A ball caster under a robot car needs a floor that joins its parts and passes the ball's load to the deck. Heights are from the deck face, toward the ground. A round-bottomed steel cup with a 9.1 mm outer radius holds the ball and must sit centred on the caster's axis, its sphere's centre at 10.05. A plastic cover with a 29.3 mm spigot closes the caster; its outer skirt begins at 3.2, and the two must stay together without separate fasteners. Three 2.2 mm screws pass at 60°, 180° and 300° on a 23.6 mm circle, and two 2.3 mm pegs at ±115° on the same circle. The cup presses with 27 N when someone leans on the deck. Each car has one, so 5,000 are made a year, for dry floors.

The floor must be thin, centre a sphere and grip the cover, so it is a shallow pan drawn from 0.6 mm DC01 steel. It is pierced, trimmed, tumbled and zinc plated.

The middle is raised 0.7 mm and has a 5 mm hole. The cup's round bottom nests in the edge of that hole, which centres it and sets its height: 1.3 + √(9.1² − 2.5²) = 10.05 mm. The cup's lowest point still stands 0.95 mm off the deck, so the load goes through the pan.

The wall rises to 2.9 mm, 0.3 mm short of the cover's skirt, and fits round the spigot. Its rim is then rolled in to hold the caster together before it is mounted. DC01 is soft enough for both the drawing and this crimp. Five equal 2.4 mm holes take the screws and pegs. The 1.2 mm inner corner radius is twice the sheet's thickness, which suits a single draw.

The part in build123d (millimetres):

```python
"""Caster base. A shallow pan. The seat nests in the hole of its raised middle, and its rim grips the dome's spigot."""

import math
from build123d import *

DOME_D = 30.5
BASE_T, BASE_BEND, BASE_H = 0.6, 1.2, 2.9
BASE_HOLE, BASE_STEP, BASE_STEP_D, BASE_FOOT_D, BASE_CIRCLE, BASE_TURN = 5, 0.7, 9, 14, 23.6, 60
SPIGOT_R = DOME_D / 2 - BASE_T
CASTER_CLEAR = 2.4
DOWEL_TURN = 115


def polar(radius, degrees):
    return radius * math.cos(math.radians(degrees)), radius * math.sin(math.radians(degrees))


BASE_SPOTS = [polar(BASE_CIRCLE / 2, turn) for turn in range(BASE_TURN, 360, 120)]
DOWEL_SPOTS = [polar(BASE_CIRCLE / 2, s * DOWEL_TURN) for s in (1, -1)]


def half_section(*points):
    """A section for revolving about z, from (r, z) corners; a third number rounds that corner."""
    with BuildSketch() as section:
        Polygon(*[p[:2] for p in points], align=None)
        for r, z, radius in (p for p in points if len(p) == 3):
            fillet(section.vertices().sort_by_distance((r, z, 0))[0], radius)
    return Plane.XZ * section.sketch


def pan_line(depth, top):
    """The base's section from the axis out and up to the level top, at that depth under its inner face."""
    floor, wall = BASE_T - depth, SPIGOT_R + depth
    return [(0, floor + BASE_STEP), (BASE_STEP_D / 2, floor + BASE_STEP, 3), (BASE_FOOT_D / 2, floor, 3), (wall, floor, BASE_BEND + depth), (wall, top)]


with BuildPart() as base:
    revolve(half_section(*pan_line(0, BASE_H), *pan_line(BASE_T, BASE_H)[::-1]))
    Hole(BASE_HOLE / 2)
    with Locations(*BASE_SPOTS, *DOWEL_SPOTS):
        Hole(CASTER_CLEAR / 2)

result = base.part
```
